Six pairs of wet shoes, up to 200 N, stand on this shelf in a hall bench; 5,000 are made a year. It lies on the 2 mm flanges of a steel frame measuring 1,185 x 383 mm between upright inner faces, with a glued edge band 2 mm thick and a small gap all round, and 3.9 x 22 mm screws come up through the flanges, from the centre at 170 and 510 mm along by 169.5 mm across, and at 570.5 mm along by 100 mm across. Near each corner of the frame, 3 mm plates on the long faces leave no room for the band within 75.5 mm, and nuts and bolt tips on all faces stand out 5.5 mm within 60.5 mm, between 10.5 and 20.5 mm above the shelf's underside.

Foil-faced MDF gives a wipeable top at low cost. At 25 mm thick it takes 20 mm of each screw and keeps 5 mm above the tip; the 2.8 mm pilots are blind, 20.5 mm deep.

The board measures 1,178 x 376 mm. That leaves 3.5 mm to the frame: 2 mm for the band and 1.5 mm for fitting and drips. Where the band stops, the bare edge still clears the 3 mm plates by 0.5 mm.

Nuts and bolt tips would hit that edge. I don't cut the corners off, which would leave holes in the top. The router takes a rebate 4 mm deep and 21.5 mm high from below, along both sides of each corner. It clears the tips by 2 mm and leaves 3.5 mm of board above, so the top stays a whole rectangle.

Drilling, rebating and cutting to size all work from one side. The bare core at the corners is then sealed against water.

The model, in FreeCAD:

```python
"""Shelf."""

import FreeCAD as App
import Part
from FreeCAD import Vector

LENGTH = 1202
DEPTH = 400
ANGLE_T = 2
GUSSET_T = 2.5
BOLT_HEAD = 4
BOARD_T = 25                     # seat and shelf
SHELF_EDGING_T = 2
SHELF_GAP = 1.5                  # between the shelf's edging and the rails
REBATE_L, REBATE_W, REBATE_H, REBATE_R = 62, 4, 21.5, 6   # under the shelf's corners, over the nuts
PILOT_D, PILOT_DEPTH = 2.8, 20.5
SCREW_INSET = 24                 # from a rail's outer face
SCREW_PITCH, SCREW_COUNT = 340, 4   # along a long rail
SCREWS_Y = (-100, 100)           # along a short rail
HALF_X, HALF_Y = (size / 2 - BOLT_HEAD - GUSSET_T for size in (LENGTH, DEPTH))   # outer faces of legs and rails
SCREWS_X = [(i - (SCREW_COUNT - 1) / 2) * SCREW_PITCH for i in range(SCREW_COUNT)]
BOARD_SCREWS = ([(x, s * (HALF_Y - SCREW_INSET)) for s in (-1, 1) for x in SCREWS_X]
                + [(s * (HALF_X - SCREW_INSET), y) for s in (-1, 1) for y in SCREWS_Y])
SHELF_L, SHELF_W = (2 * (half - ANGLE_T - SHELF_GAP - SHELF_EDGING_T) for half in (HALF_X, HALF_Y))


def board(length, width):
    """Foil-faced MDF, underside at z = 0, with blind pilot holes from below."""
    panel = Part.makeBox(length, width, BOARD_T, Vector(-length / 2, -width / 2, 0))
    pilots = [Part.makeCylinder(PILOT_D / 2, PILOT_DEPTH, Vector(x, y, 0)) for x, y in BOARD_SCREWS]
    return panel.cut(pilots)


def slot(x, y, angle):
    """Round-ended rebate cutter, centred on (x, y), its length at an angle to x."""
    h, r = REBATE_L / 2, REBATE_R
    outline = Part.Wire([
        Part.LineSegment(Vector(-h, -r, 0), Vector(h, -r, 0)).toShape(),
        Part.Arc(Vector(h, -r, 0), Vector(h + r, 0, 0), Vector(h, r, 0)).toShape(),
        Part.LineSegment(Vector(h, r, 0), Vector(-h, r, 0)).toShape(),
        Part.Arc(Vector(-h, r, 0), Vector(-h - r, 0, 0), Vector(-h, -r, 0)).toShape(),
    ])
    cutter = Part.Face(outline).extrude(Vector(0, 0, REBATE_H))
    cutter.Placement = App.Placement(Vector(x, y, 0), App.Rotation(Vector(0, 0, 1), angle))
    return cutter


outside = 2 * (REBATE_R - REBATE_W)
corners = [(sx, sy) for sx in (-1, 1) for sy in (-1, 1)]

shelf = board(SHELF_L, SHELF_W)
shelf = shelf.cut([slot(sx * (SHELF_L - REBATE_L) / 2, sy * (SHELF_W + outside) / 2, 0)
                   for sx, sy in corners])
shelf = shelf.cut([slot(sx * (SHELF_L + outside) / 2, sy * (SHELF_W - REBATE_L) / 2, 90)
                   for sx, sy in corners])

result = shelf.removeSplitter()
Part.show(result)
```
